Pulling the trigger of a tyre-inflating gun pushes this part inward, off its seat, and lets air through. Measure from the gun body's face, positive toward the trigger. A screwed-in bush guides it with a 4.1 mm bore and a seal for a 4 mm rod; from -7 to -19 the bush widens to 5.5 mm for the air, and its inner end at -19 is the seat for an O-ring of 4 x 2 mm. Behind it lies a 10 mm chamber, which narrows to about 9 mm from -27 on and has its floor at -37. A return spring, 6.2 mm inside and 8 outside, stands on that floor. The resting trigger waits at +20.7. The valve needs 2.8 mm of travel, holds 8 bar and may be pushed with 50 N. 100,000 a year.

Line pressure should help to shut the valve, so the O-ring sits on the chamber's side of the seat. At 8 bar it is pressed on with about 0.8 x 28.3 mm² = 23 N, besides the spring.

The stem is 54.9 mm long and 4 mm thick. A collar, 8.4 mm across and 2 thick, backs the O-ring and takes the spring, and leaves 0.8 mm all round for air. A small 5.2 mm bead in front of the ring's groove drags it off the seat with the stem. The inner end runs inside the spring and meets the chamber's floor after 2.8 mm, which makes the stop.

Turned from 9 mm bar, about three quarters of the metal would become chips. At this volume it is cold headed from brass wire: both ends are extruded and the collar is upset. The ring's groove lies between collar and bead, where the heading dies can't reach, so it is turned afterwards, before plating. Nickel plating protects the sliding surface.

The part in CadQuery (millimetres):

```python
"""Valve stem."""

from math import cos, radians, tan
import cadquery as cq

PIVOT = (49, -7.5)
VALVE_Y = -25
VALVE_FACE = 59
VALVE_DEEP = 37
TRIGGER_LEAN = 12
TRIGGER_T = 1.5
TRIGGER_WEB = -8.5
GLAND_END = -19
STEM_TRAVEL = 2.8
STEM_SEAT = GLAND_END - 1.7
STEM_TIP = VALVE_FACE - PIVOT[0] - (TRIGGER_WEB + TRIGGER_T) / cos(radians(TRIGGER_LEAN)) + (PIVOT[1] - VALVE_Y - 1) * tan(radians(TRIGGER_LEAN))
VALVE_STEM = [(0, STEM_TRAVEL - VALVE_DEEP), (2, STEM_TRAVEL - VALVE_DEEP), (2, STEM_SEAT - 2), (4.2, STEM_SEAT - 2), (4.2, STEM_SEAT), (2.6, STEM_SEAT),
              (2.6, GLAND_END + 0.5), (2, GLAND_END + 1), (2, STEM_TIP - 1), (1, STEM_TIP), (0, STEM_TIP)]
VALVE_GROOVE = (4.2, STEM_SEAT, GLAND_END)  # takes the O-ring off its seat with the stem


def ring_cut(d, z0, z1):
    return cq.Workplane("XY", origin=(0, 0, z0)).circle(12).circle(d / 2).extrude(z1 - z0)


result = (
    cq.Workplane("XZ")
    .polyline(VALVE_STEM)
    .close()
    .revolve(360, (0, 0, 0), (0, 1, 0))
    .cut(ring_cut(*VALVE_GROOVE))
)
```
